This part carries gas round the corner of a right-angle vacuum elbow, between two flanges of 304 stainless steel. Measured from the point where the two port axes cross at 90 degrees, each flange neck ends square to its axis at 38.1 mm; there it is 25.4 mm outside and 22.8 mm inside, and its bore narrows to 22.0 mm within 1.3 mm. The joints must be leak tight, without crevices, and the passage smooth enough to wash out. In service the bore is evacuated with 1 bar outside, a hung gauge adds 5 N m of bending, and the elbow is baked at 150 °C for days. The gas is air, nitrogen or argon. The shop needs 5,000 a year.

A quarter circle of 38.1 mm centre-line radius joins the two neck ends with no straight length left over. That is 1.5 diameters of 25.4 mm tube, which can be draw bent over a mandrel. Stock 304 tube with a 1.7 mm wall continues the 22.0 mm bore and welds to the necks without filler.

Bending stretches the outside by 12.7 / 38.1, a third, so the wall there thins to about 1.3 mm and the section goes slightly oval. The straight grips that the bender needs have no room between the necks, so they are cut off, and each end is faced at the tangent and bored to 22.8 mm. The round bore matches the neck's, so the butt has no step inside. A 2.3 mm radius leads each end back to the bore and leaves no square shoulder to hold dirt.

At the land, 5 N m on a section modulus of 564 mm³ gives 9 MPa, far below the yield of about 205 MPa.

The part in build123d (millimetres):

```python
"""Tube bend. A quarter bend about Z, from the X axis to the Y axis, faced and sized at both tangents.

The origin is the centre of the bend; the port axes cross at (38.1, 38.1, 0).
"""

from build123d import *

BEND_ANGLE = 90
TUBE_D = 25.4
WALL = 1.7
BORE_D = TUBE_D - 2 * WALL
BEND_R = 38.1  # centre line, 1.5 diameters
WELD_LAND = 1.3  # the bend's thinnest wall, so that the butt has no step
WELD_BORE_D = TUBE_D - 2 * WELD_LAND
RUN_OUT_R = 2.3  # from the weld bore back to the bore

with BuildPart() as bend:
    with BuildSketch(Plane.XZ), Locations((BEND_R, 0)):
        Circle(TUBE_D / 2)
        Circle(BORE_D / 2, mode=Mode.SUBTRACT)
    revolve(axis=Axis.Z, revolution_arc=BEND_ANGLE)
    with Locations(*bend.faces().filter_by(GeomType.PLANE)):
        Torus(WELD_BORE_D / 2 - RUN_OUT_R, RUN_OUT_R, mode=Mode.SUBTRACT)

result = bend.part
```
